Please design the piece that hangs a soft gripper's air head from a robot arm.

Take the top of the head's 65 mm disc as z = 0, on the arm's axis. A tang stands on it, 51 mm wide in x, 14 mm thick in y and 29 mm high, with two 5.5 mm cross holes for M5 screws at x = ±15, z = 21. An air fitting sticks out of the tang's left end: keep clear of everything beyond x = -28 up to z = 19.

The arm's flange is ISO 9409-1-50-4-M6: four tapped M6 holes on a 50 mm circle, at 45 degrees to x, a 31.5 mm centring recess, and a 6 mm pin on the same circle at +y. Its face may lie up to 110 mm above the disc. The M6 screws go in from the head's side.

The worst load is a straight pull of 31 N: 27.6 N on the gripper's filaments, and the head's own weight of 3.1 N. The surroundings are damp, and ten are needed a year.

The disc would block a straight key to the arm's screws, so this piece is bolted to the arm before the head goes on. That makes it a fork under a flange. Ten a year suits resin printing; standing on an edge, the slot needs no supports.

The slot is 14.3 mm wide, and the M5 screws pull the 5.35 mm cheeks in by 0.15 mm each. I make it 36 mm deep, twice what the tang fills, so that the cheeks bend over 26 mm and strain by only about 0.2% at the root, which is rounded to 1 mm.

Above the slot the body narrows from 25 to 15 mm, which leaves room for the M6 heads and washers. The flange is 63 mm across and 6 mm thick, with 6.6 mm holes, a 6.1 mm pin hole and a 31.35 mm spigot. A pull of 31 N hardly loads any of this; the screws and the fit set the sizes.

CAD program (CadQuery, mm):

```python
"""Bracket. z = 0 is the fork's open end, 11 mm above the top of the head's disc.
FORK_Z and SCREW_Z count from the disc's underside, 20 mm below its top."""

import cadquery as cq

TANG_W = 51
TANG_T = 14
LEAD_IN = 0.5
FORK_Z, FORK_T, FORK_H, FORK_CORNER_R, FORK_EDGE_R = 31, 25, 40, 3, 1
FORK_PLAY = 0.15  # a side, over the tang; the screws draw the cheeks in by this
SLOT_H, SHOULDER_H, FORK_NECK_T = 36, 8, 15  # depth of the fork, and the slope from its cheeks to the neck
FLANGE_D, FLANGE_T, FLANGE_CIRCLE, FLANGE_BOLTS, FLANGE_HOLE, PIN_HOLE = 63, 6, 50, 4, 6.6, 6.1
SPIGOT_D, SPIGOT_PLAY, SPIGOT_H, RECESS_D, RECESS_DEPTH = 31.5, 0.15, 3, 25, 6
SCREW_Z, SCREW_SPAN = 41, 30
SCREW_X = (-SCREW_SPAN / 2, SCREW_SPAN / 2)
SCREW_HOLE = 5.5

slot, neck = TANG_T / 2 + FORK_PLAY, FORK_H + SHOULDER_H

# fork
half = [(slot, SLOT_H), (slot, LEAD_IN), (slot + LEAD_IN, 0), (FORK_T / 2, 0), (FORK_T / 2, FORK_H),
        (FORK_NECK_T / 2, neck)]
outline = (
    cq.Workplane("XY")
    .box(TANG_W, 2 * FORK_T, neck + FLANGE_T, centered=(True, True, False))
    .edges("|Y")
    .fillet(FORK_CORNER_R)
)
screw_holes = (
    cq.Workplane("XZ")
    .pushPoints([(x, SCREW_Z - FORK_Z) for x in SCREW_X])
    .circle(SCREW_HOLE / 2)
    .extrude(FORK_T, both=True)
)
fork = (
    cq.Workplane("YZ")
    .polyline(half + [(-y, z) for y, z in reversed(half)])
    .close()
    .extrude(TANG_W / 2, both=True)
    .edges("|X")
    .filter(lambda e: SLOT_H - 1 < e.Center().z < FORK_H + 1)
    .fillet(FORK_EDGE_R)
    .intersect(outline)
    .cut(screw_holes)
)

# flange, spigot, bolt holes and pin hole
flange = (
    cq.Workplane("XY", origin=(0, 0, neck))
    .circle(FLANGE_D / 2)
    .extrude(FLANGE_T)
    .edges("%CIRCLE")
    .chamfer(LEAD_IN)
)
spigot = (
    cq.Workplane("XY", origin=(0, 0, neck))
    .circle((SPIGOT_D - SPIGOT_PLAY) / 2)
    .extrude(FLANGE_T + SPIGOT_H)
    .faces(">Z")
    .edges()
    .chamfer(LEAD_IN)
)
flange = (
    flange.union(spigot)
    .faces(">Z")
    .workplane(origin=(0, 0, 0))
    .polarArray(FLANGE_CIRCLE / 2, 180 / FLANGE_BOLTS, 360, FLANGE_BOLTS)
    .hole(FLANGE_HOLE)
    .faces(">Z")
    .workplane(origin=(0, 0, 0))
    .pushPoints([(0, FLANGE_CIRCLE / 2)])
    .hole(PIN_HOLE)
    .faces(">Z")
    .workplane(origin=(0, 0, 0))
    .hole(RECESS_D, RECESS_DEPTH)
)

result = fork.union(flange)
```
